Two lit push buttons need a top surface on a narrow operator's panel, in a gap 17 deep between an arm and a sheet cover. Take the panel's middle and the level of its supports as datums. The supports reach from 23 to 54 and from 74.5 to 93.5 on each side of the middle. The outer ones have M3 threads in their outer faces, 7 and 24 below the level and midway in the gap, and their top corners are chamfered by 1.5. The buttons stand 65 to each side; each has a 12 thread, a 15 square bezel and a ring nut below. A hand may lean anywhere on the surface with 100 N. It is seen, touched and wiped with isopropanol, and 150 are needed each year.

Hands and isopropanol suggest bare stainless, and the side threads suggest ears, so this is a strip of 1.5 mm 304, laser cut and folded down at both ends.

The widest gap between supports is 46, in the middle. A 100 N hand there gives 100 × 46 / 4 over 16.5 × 1.5² / 6, or 186 MPa. That is just below the sheet's yield of about 205, so 1.2 sheet would stay bent.

The strip is 16.5 wide, which leaves 0.25 on each side of the gap and still backs the 15 bezels. Bezel and nut must stiffen the 4.3 left beside the 12.2 holes; that needs a test.

Overall it is 190 long, so the ears lie against the outer supports' faces. The inside bend radius of 1.5 fits over their chamfers. The ears hang 30.5 below the support level, with 4.8 of metal beneath the lower screw holes.

The part in CadQuery (millimetres):

```python
"""Switch plate. Its top face is at z = 0, so the supports' level is at z = -1.5."""

import cadquery as cq

CLEAR = {2: 2.4, 2.5: 2.9, 3: 3.4, 4: 4.5, 5: 5.5, 6: 6.6}
THICK_SHEET = 1.5
ARM_Y = (280.5, 293.5)
PANEL_W = 190
PANEL_X = (283, 446)
PANEL_Y = 312
PANEL_MID_Y = (ARM_Y[1] + PANEL_Y - THICK_SHEET) / 2
EAR_X, EAR_SCREW_X = 414, (420.5, 437.5)
BUTTON_V = 65
BUTTON_D = 12


def block(width, length, bottom, top, radius):
    """A block with its two short top edges rounded, one at each end."""
    return (
        cq.Workplane("XY", origin=(0, 0, bottom))
        .box(width, length, top - bottom, centered=(True, True, False))
        .edges("|X and >Z")
        .fillet(radius)
    )


ear = EAR_X - PANEL_X[1]
width = 2 * (PANEL_MID_Y - ARM_Y[1] - 0.25)

# a folded sheet; the inside radius is one thickness
outside = block(width, PANEL_W, ear, 0, 2 * THICK_SHEET)
inside = block(width + 2, PANEL_W - 2 * THICK_SHEET, ear, -THICK_SHEET, THICK_SHEET)
plate = outside.cut(inside)

# button holes
plate = (
    plate.copyWorkplane(cq.Workplane("XY"))
    .pushPoints([(0, s * BUTTON_V) for s in (-1, 1)])
    .hole(BUTTON_D + 0.2, THICK_SHEET)
)

# screw holes through both ears
plate = (
    plate.copyWorkplane(cq.Workplane("XZ", origin=(0, -PANEL_W / 2, 0)))
    .pushPoints([(0, x - PANEL_X[1]) for x in EAR_SCREW_X])
    .hole(CLEAR[3], PANEL_W)
)

result = plate
```
